When the vehicle surfaces, its aerial must stand clear of the water. You are designing the front part of the fin that lifts it. Stations run aft from the tail's front seam, heights from the hull's axis.
- Aerial: 13 mm across, stations 310 to 388, at height 147; goes in from behind. Its 3 mm lead leaves at the front and enters the hull at 300.
- Hull under the fin: 100 mm radius at station 105, then falling on an 800 mm arc; 3.5 x 13 mm tapping screws come up through its 3 mm skin at 270 and 315, square to it.
- A rear piece closes the fin from 356. It has sockets 10.4 mm high and 4.3 thick at heights 132 and 69, to 384.5 and 368.5, and takes 2.2 mm screws from port at (368, 132), (378, 132) and (362, 69).
- Metal would screen the aerial.
- Ropes should slide off; a marker line may be tied on.

The aerial rules out metal, and a curved lead channel inside rules out milling, so the fin is sintered from PA12.

Its leading edge rises aft at 45°, which sheds ropes, and runs on up to height 154, where it meets the pod's round nose at a tangent. An edge 8 mm further aft would run into the nose at height 144. The nose leans forward at that point and higher up would stand 5.6 mm proud of the edge's line, so a rope would lodge under it. On top a round pod, 19 mm across, leaves 2.8 mm of wall round the aerial's 13.4 mm bore. The bore is open at station 356, where the aerial slides in before the rear piece closes it.

A 5 mm channel leads from the bore's front end down to the hull. The root follows the hull's curve with 0.05 mm for paint, and two 2.7 mm pilot holes take the screws, each with 10 mm of nylon to bite.

Two tongues, 10 mm high and 4 mm thick, reach 28 and 12 mm into the rear piece and keep both in line; three 1.7 mm holes in them take its screws. A 3 mm hole below the pod takes the marker line.

CAD program (CadQuery, mm):

```python
"""Fin."""

import math
import cadquery as cq

HULL_R = 100  # the hull's radius ahead of its taper
OGIVE_Y, OGIVE_R, SHELL_END = 105, 800, 460
FIN_BED = 0.05  # the fin's root clears the paint on the shell
FIN_ROOT, FIN_TIP, FIN_TOP = (38, 177, 410, 15), (147, 286, 401, 12), (154, 293, 398, 12)  # height, leading edge, trailing edge, thickness; at the top the leading edge meets the pod's nose at a tangent
FIN_SEAM, FIN_POD_R, FIN_POD_YS, AERIAL_R, AERIAL_YS, FIN_LEAD_Y = 356, 9.5, (290, 402), 6.5, (310, 388), 300
FIN_TONGUES = [(132, 384), (69, 368)]  # height and end
FIN_PINS, FIN_SET_SCREW, FIN_SCREW_YS = [(368, 132), (378, 132), (362, 69)], (326, 133), (270, 315, 380)


def ogive(y, depth=0):
    """The tail's radius at that distance from its seam, so deep under the skin."""
    return math.sqrt((OGIVE_R - depth) ** 2 - max(y - OGIVE_Y, 0) ** 2) - OGIVE_R + HULL_R


def on_tail(y):
    """A place on top of the tail, square to the skin."""
    way = (0, y - OGIVE_Y, ogive(y) + OGIVE_R - HULL_R)
    return cq.Plane(origin=(0, y, ogive(y)), xDir=(1, 0, 0), normal=way)


def tail_section(depth, start, end):
    middle = (start + end) / 2
    return (
        cq.Workplane("XY")
        .moveTo(0, start)
        .lineTo(ogive(start, depth), start)
        .threePointArc((ogive(middle, depth), middle), (ogive(end, depth), end))
        .lineTo(0, end)
        .close()
    )


def foil(z, nose, tail, thickness):
    half, shoulder, taper = thickness / 2, nose + 0.35 * (tail - nose), tail - 20
    return (
        cq.Workplane("XY", origin=(0, 0, z))
        .bezier([(0, nose), (half, nose), (half, shoulder)])
        .lineTo(half, taper)
        .bezier([(half, taper), (half, tail - 8), (1.2, tail)])
        .lineTo(-1.2, tail)
        .bezier([(-1.2, tail), (-half, tail - 8), (-half, taper)])
        .lineTo(-half, shoulder)
        .bezier([(-half, shoulder), (-half, nose), (0, nose)])
        .close()
        .val()
    )


def whole_fin():
    front, back = FIN_POD_YS
    blade = cq.Workplane(obj=cq.Solid.makeLoft([foil(*FIN_ROOT), foil(*FIN_TIP), foil(*FIN_TOP)], True))
    tail = tail_section(-FIN_BED, OGIVE_Y + 1, SHELL_END).revolve(360, (0, 0), (0, 1))
    level = (0, 0, FIN_TIP[0])
    r, slant = FIN_POD_R, FIN_POD_R * math.sqrt(0.5)
    pod = (
        cq.Workplane("XY", origin=level)
        .moveTo(0, front)
        .threePointArc((slant, front + r - slant), (r, front + r))
        .lineTo(r, back - r)
        .threePointArc((slant, back - r + slant), (0, back))
        .close()
        .revolve(360, (0, 0), (0, 1))
    )
    aerial = (
        cq.Workplane("XY", origin=level)
        .moveTo(0, AERIAL_YS[0])
        .lineTo(AERIAL_R + 0.2, AERIAL_YS[0])
        .lineTo(AERIAL_R + 0.2, AERIAL_YS[1])
        .lineTo(0, AERIAL_YS[1])
        .close()
        .revolve(360, (0, 0), (0, 1))
    )
    return blade.cut(tail).union(pod).cut(aerial)


behind_seam = cq.Workplane("XY", origin=(0, FIN_SEAM, 0)).box(100, 200, 400, centered=(True, False, True))
fin = whole_fin().cut(behind_seam)

for z, end in FIN_TONGUES:
    tongue = (
        cq.Workplane("XY", origin=(0, FIN_SEAM, z))
        .box(4, end - FIN_SEAM, 10, centered=(True, False, True))
        .edges("|X and >Y")
        .chamfer(1)
    )
    fin = fin.union(tongue)

# the aerial's lead goes in ahead of it
bend = AERIAL_YS[0] - FIN_LEAD_Y - 0.5
way = (
    cq.Workplane("YZ")
    .moveTo(FIN_LEAD_Y, FIN_ROOT[0])
    .lineTo(FIN_LEAD_Y, FIN_TIP[0] - bend)
    .tangentArcPoint((bend, bend))
    .lineTo(AERIAL_YS[0] + 1, FIN_TIP[0])
)
lead = cq.Workplane("XY", origin=(0, FIN_LEAD_Y, FIN_ROOT[0])).circle(2.5).sweep(way)
fin = fin.cut(lead)

for y in FIN_SCREW_YS[:2]:
    fin = fin.cut(cq.Workplane(on_tail(y)).circle(2.7 / 2).extrude(12, both=True))

pins = cq.Workplane("YZ").pushPoints(FIN_PINS).circle(1.7 / 2).extrude(3, both=True)
set_screw = cq.Workplane("YZ").center(*FIN_SET_SCREW).circle(3 / 2).extrude(FIN_POD_R, both=True)  # takes a marker line
fin = fin.cut(pins).cut(set_screw)

result = fin
```
